This piece centres a food gripper on a robot arm. Datum: the arm's flange face, with angles from the arm's pin hole.

- Arm side, ISO 9409-1-40-4-M6: recess 25 H7, four M6 threads on a 40 mm circle at 45, 135, 225 and 315 degrees, and a 6 H7 pin hole on the same circle at 0. The plate carries the 6 mm pin, which runs on through it into a 6.1 mm hole in the gripper's disc and clocks that too.
- Gripper side: an 80 mm disc with a 24 mm bore. Its O-ring needs a flat, unbroken band from 57.5 to 61.5 mm diameter.
- That disc has two M3 threads on a 70 mm circle, at 7.5 and 187.5 degrees. They keep the two together off the arm, and nothing may stand proud of the arm side there.
- The M6 screws pass through both pieces.
- Knocks bring 22 N m to the flange face.
- Jet washed daily with mild detergent.
- 300 a year.

Everything that locates is round, so I turn the plate from 6061-T6 bar in two chuckings, drill and ream it, and anodise it black against the wash. A steel one would weigh nearly three times as much at the end of an arm.

The rear spigot is 24.99 mm, a g6 fit in the arm's recess, and 4 mm high. On the front a 23.96 mm pilot stands 2.5 mm into the disc's bore. Between them is a plate 80 mm across, like its neighbour, and 5 mm thick. The M6 screws clamp it flat between two faces, so the 22 N m reaches it mainly as pressure.

The pin hole is 5.97 mm, so the 6 mm pin presses in and stays when the adapter comes off. The two M3 holes are countersunk from the arm side, with the heads 0.2 mm under the face. They lie outside the seal's band, which stays unbroken.

CAD program (CadQuery, mm):

```python
"""Wrist plate. The piece that fits the arm's flange: spigot, pin hole and bolt circle."""

import math
import cadquery as cq

LEAD_IN, BREAK = 0.5, 0.3  # chamfers: of pilots, bores and rims; of small holes and thin lands
PILOT_PLAY = 0.04  # aluminium pilots, off the shaft
CLEAR = {3: 3.4, 4: 4.5, 5: 5.5, 6: 6.6}  # ISO 273 medium clearance holes
CSK_HEAD, CSK_SUNK = {3: 6.72}, 0.2  # ISO 10642 head, and how far it lies under the face
PIN_PRESS = 0.03  # the pin's hole is so much under the pin's size, cut by an undersize dowel reamer
ADAPTER_D = 80
WRIST_T = 5
WRIST_PCD, SPIGOT_D, SPIGOT_H, WRIST_PIN_D = 40, 24.99, 4, 6  # spigot 25 g6; the arm's pin hole is 6 H7
WRIST_BORE, DISC_BORE, WRIST_PILOT_H = 16, 24, 2.5
RIM_PCD = 70
RIM_SCREWS = 12
RIM_START = -7.5


def circle_points(pcd, count, start):
    angles = [math.radians(start + 360 * k / count) for k in range(count)]
    return [(pcd / 2 * math.cos(a), pcd / 2 * math.sin(a)) for a in angles]


WRIST_HOLES = circle_points(WRIST_PCD, 4, 45)
WRIST_PIN = (WRIST_PCD / 2, 0)
RIM_GAPS = circle_points(RIM_PCD, RIM_SCREWS, RIM_START + 180 / RIM_SCREWS)
KEEPER_HOLES = RIM_GAPS[::6]  # two screws keep the wrist plate on the robot disc
WRIST_SECTION = [
    (WRIST_BORE / 2, -SPIGOT_H), (SPIGOT_D / 2, -SPIGOT_H), (SPIGOT_D / 2, 0),
    (ADAPTER_D / 2, 0), (ADAPTER_D / 2, WRIST_T), ((DISC_BORE - PILOT_PLAY) / 2, WRIST_T),
    ((DISC_BORE - PILOT_PLAY) / 2, WRIST_T + WRIST_PILOT_H), (WRIST_BORE / 2, WRIST_T + WRIST_PILOT_H)]


def rear(z):
    """A face at height z that looks toward the wrist; its y axis points along -Y."""
    return cq.Workplane(cq.Plane(origin=(0, 0, z), xDir=(1, 0, 0), normal=(0, 0, -1)))


plate = (
    cq.Workplane("XZ")
    .polyline(WRIST_SECTION)
    .close()
    .revolve(360, (0, 0, 0), (0, 1, 0))
    .faces("<Z or >Z")
    .edges()
    .chamfer(LEAD_IN)
    .edges(cq.selectors.RadiusNthSelector(-1))  # the rim
    .chamfer(LEAD_IN)
)

plate = (
    plate.copyWorkplane(cq.Workplane("XY", origin=(0, 0, WRIST_T)))
    .pushPoints(WRIST_HOLES)
    .hole(CLEAR[6])
)

pin_hole_d = WRIST_PIN_D - PIN_PRESS
plate = (
    plate.copyWorkplane(rear(0))
    .pushPoints([WRIST_PIN])
    .cskHole(pin_hole_d, pin_hole_d + 2 * BREAK, 90)
)

plate = (
    plate.copyWorkplane(rear(0))
    .pushPoints([(x, -y) for x, y in KEEPER_HOLES])
    .cskHole(CLEAR[3], CSK_HEAD[3] + 2 * CSK_SUNK, 90)
)

result = plate
```
